While a cassette deck plays, an idler gear joins the flywheel's pinion to the take-up gear. This arm carries the idler in and out; one is needed per deck, 100,000 a year. Positions are from the capstan's axis, across (left positive) and up; depths from the deck's face (mm).
- Turns on the capstan's bush, 5.1 diameter, free from depth 31 to 33.3.
- Idler: 22 teeth, module 0.8, 3.4 wide from depth 42.2, on a pressed 2 mm pin, 15.35 from the capstan. It swings 7.5 degrees clockwise, seen from behind, into mesh. Tooth force is about 0.25 N.
- Chassis: rear face at 28.2. Two rivets with 4 mm shoulders, 1.4 long, at (-19, 13) and (18.5, -32.7).
- Spring: 0.3 N to the left at (-14, 23), towards mesh.
- With the heads down, a 3.1 mm peg at (-16.1, -3.5) must hold the arm out. It rises 4.9 to release it.
- Pause must also push it out: a bar 3 wide, centred at -4, heights -26.2 to -21.7, moves in from depth 30.4 and latches at 34.4; a full press takes it to 35.9.

The bush leaves room for a hub only 2 mm thick. With 0.1 mm of play that could tilt almost 3 degrees, and the idler sits 9 mm further back. So the hub only centres the arm, and two feet under the rivet heads keep it flat. They are 59 mm apart with 0.2 mm of play, which is about 0.2 degrees along the line between them; across that line only the width of the rivet heads holds the arm, so it is looser there. Their slots are arcs about the capstan, and their ends limit the swing.

A tapered boss rises from the plate to depth 42.1 and carries the idler's pin in a 1.95 mm bore. It is cored from the front to avoid a thick lump.

A finger lies under the heads' peg, which presses it down and holds the idler out until the heads rise. The lower limb has a sloping face, 3.85 mm across in 3.2 mm of depth, that the pause bar wedges aside.

Acetal suits it: it slides dry on the bronze bush, and its light weight lets a 0.3 N spring move it. The mould has two halves.

The part in CadQuery (millimetres):

```python
"""Play arm. Its spring and the teeth draw it into mesh, up to the ends of its slots. The head base's peg or the pause slider holds it out.

X runs to the user's left, Y up, and Z is the depth behind the deck's face. The capstan's axis is at (-24, 50), not at the origin.
"""

from math import acos, atan2, cos, degrees, dist, radians, sin
import cadquery as cq

DRAFT = 1
PLAY = 0.1  # running play
TIGHT = 0.05  # interference of a shaft in plastic, before its knurl
STRUT_X = 28.2


def polar(centre, radius, angle):
    return (centre[0] + radius * cos(radians(angle)), centre[1] + radius * sin(radians(angle)))


def bearing(a, b):
    return degrees(atan2(b[1] - a[1], b[0] - a[0]))


def apex(a, b, from_a, from_b, side):
    """Third corner of a triangle, to the left (+1) or right (-1) of a-b."""
    span = dist(a, b)
    return polar(a, from_a, bearing(a, b) + side * degrees(acos((from_a**2 + span**2 - from_b**2) / (2 * from_a * span))))


HUB_Z = 81
TAKE_UP = (-21.25, HUB_Z)
CAPSTAN = (-24, HUB_Z - 31)
PLATE_T, BACK_X = 1.2, STRUT_X
SHOULDER_D = 4
COIL_D, TONGUE_W, TONGUE_L = 4.5, 1.8, 2.2  # coil springs sit on tongues
KEY_PITCH = 18.7
KEY_NAMES = ["record", "rewind", "forward", "play", "pause", "stop"]
KEYS = {name: (2.5 - i) * KEY_PITCH for i, name in enumerate(KEY_NAMES)}
TAIL = 1.5
TAIL_END = 30.4
PAUSE_LATCH = 4
PAUSE_TRAVEL = 5.5
LOCK_X = BACK_X + PLAY
KICK_PEG = (-40.15, 46.5)
SHAFT_D = 2
BUSH_D = 5.1
MODULE = 0.8
SMALL_TEETH = 22
MESH_PLAY = 0.15
NEUTRAL = 2
PINION_TEETH, CLUTCH_TEETH = 16, 42
TO_PINION, TO_CLUTCH = (MODULE * (SMALL_TEETH + n) / 2 + MESH_PLAY for n in (PINION_TEETH, CLUTCH_TEETH))
PLAY_IDLER, PLAY_MESHED = (apex(CAPSTAN, TAKE_UP, TO_PINION, TO_CLUTCH + back, 1) for back in (NEUTRAL + 0.1, 0.1))
PLAY_SWING = bearing(CAPSTAN, PLAY_IDLER) - bearing(CAPSTAN, PLAY_MESHED)
PLAY_ARM_X, PLAY_RIVETS, PLAY_GEAR_X = (31, 33), [(-43, 63), (-5.5, 17.3)], 42.2
COIL_L = 12
WINDOW = (-50, 73)


def disc(d, z0, z1, place, draft=0, way=0):
    """A round pad, its seam towards way."""
    return cq.Workplane(origin=(*place, z0)).transformed(rotate=(0, 0, way)).circle(d / 2).extrude(z1 - z0, taper=draft)


def link(a, b, width, z0, z1):
    """A straight slot between two points."""
    middle = ((a[0] + b[0]) / 2, (a[1] + b[1]) / 2, z0)
    return cq.Workplane(origin=middle).slot2D(dist(a, b) + width, width, bearing(a, b)).extrude(z1 - z0)


def swing_slot(rivet, width, z0, z1):
    """An arc about the capstan, as far as the arm swings past a rivet."""
    radius, way = dist(CAPSTAN, rivet), bearing(CAPSTAN, rivet)
    start, middle, end = (way + a for a in (-0.3, 3, PLAY_SWING - 0.2))
    inner, outer = radius - width / 2, radius + width / 2
    return (
        cq.Workplane(origin=(0, 0, z0))
        .moveTo(*polar(CAPSTAN, outer, start))
        .threePointArc(polar(CAPSTAN, outer, middle), polar(CAPSTAN, outer, end))
        .threePointArc(polar(polar(CAPSTAN, radius, end), width / 2, end + 90), polar(CAPSTAN, inner, end))
        .threePointArc(polar(CAPSTAN, inner, middle), polar(CAPSTAN, inner, start))
        .threePointArc(polar(polar(CAPSTAN, radius, start), width / 2, start - 90), polar(CAPSTAN, outer, start))
        .close()
        .extrude(z1 - z0)
    )


PAUSE_WEDGE = [(KEYS["pause"] + TAIL + 3.9, PLAY_ARM_X[0]), *[(KEYS["pause"] + TAIL + 0.05, TAIL_END + x) for x in (PAUSE_LATCH - 0.2, PAUSE_TRAVEL + 0.5)]]

(front, rear), kick, flat = PLAY_ARM_X, KICK_PEG[1] - 1.5, LOCK_X + PLATE_T
seat = (WINDOW[0] + COIL_L, WINDOW[1])
tip = (seat[0] + 2.1, seat[1])
knee, ankle = (-20.5, 25.2), (-11.1, 18.5)
upper_rivet, lower_rivet = PLAY_RIVETS
to_tip = bearing(PLAY_IDLER, tip)

plate = (
    cq.Workplane(origin=(0, 0, front))
    .polyline([(-26, 52), (-35, kick), (-42.5, kick), (-42.5, kick - 3), (-27, 40), (PAUSE_WEDGE[0][0], 30), (PAUSE_WEDGE[0][0], 23.3), (-18.5, 23.3), (-20, 48)])
    .close()
    .extrude(rear - front)
    .union(disc(10, front, rear, CAPSTAN, way=bearing(CAPSTAN, PLAY_IDLER)))
    .union(link(CAPSTAN, PLAY_IDLER, 6, front, rear))
    .union(link(PLAY_IDLER, tip, 4, front, rear))
    .union(link(knee, ankle, 3.6, front, rear))
)
wedge = (
    cq.Workplane("XZ", origin=(0, 28.8, 0))
    .polyline([*PAUSE_WEDGE, (PAUSE_WEDGE[-1][0] + 2, PAUSE_WEDGE[-1][1]), (-20.5, rear), (-20.5, front)])
    .close()
    .extrude(28.8 - 23.3)
)

# the upper slot, on a post under the idler
upper_foot = (
    disc(6, LOCK_X, front, PLAY_IDLER, way=to_tip)
    .union(link(PLAY_IDLER, polar(PLAY_IDLER, 4, to_tip), 4, LOCK_X, front))
    .union(link(PLAY_IDLER, upper_rivet, 3.6, LOCK_X, flat))
    .union(swing_slot(upper_rivet, 7.6, LOCK_X, flat))
    .cut(swing_slot(upper_rivet, SHOULDER_D + 2 * PLAY, LOCK_X, flat))
)

# the lower slot, on a post under the ankle
lower_foot = (
    swing_slot(lower_rivet, 7.6, LOCK_X, flat)
    .union(link(ankle, lower_rivet, 3.6, LOCK_X, flat))
    .cut(swing_slot(lower_rivet, SHOULDER_D + 2 * PLAY, LOCK_X, flat))
    .union(disc(3.6, flat, front, ankle, way=66), clean=False)
)

shoulder = cq.Workplane(origin=(*seat, LOCK_X)).box(2.5, COIL_D + 0.5, front - LOCK_X, centered=(False, True, False))
tongue = cq.Workplane(origin=(seat[0] - TONGUE_L, seat[1], LOCK_X)).box(TONGUE_L, TONGUE_W, PLATE_T, centered=(False, True, False))

arm = (
    plate.union(wedge)
    .union(shoulder.union(tongue), clean=False)
    .union(upper_foot, clean=False)
    .union(lower_foot, clean=False)
    .union(disc(5.8, rear, PLAY_GEAR_X - PLAY, PLAY_IDLER, DRAFT), clean=False)
    .cut(disc(BUSH_D + PLAY, 0, rear, CAPSTAN), clean=False)
    .cut(disc(SHAFT_D - TIGHT, 0, PLAY_GEAR_X, PLAY_IDLER), clean=False)
    .cut(disc(2.9, LOCK_X, PLAY_GEAR_X - 5, PLAY_IDLER, DRAFT), clean=False)
)

result = arm
```
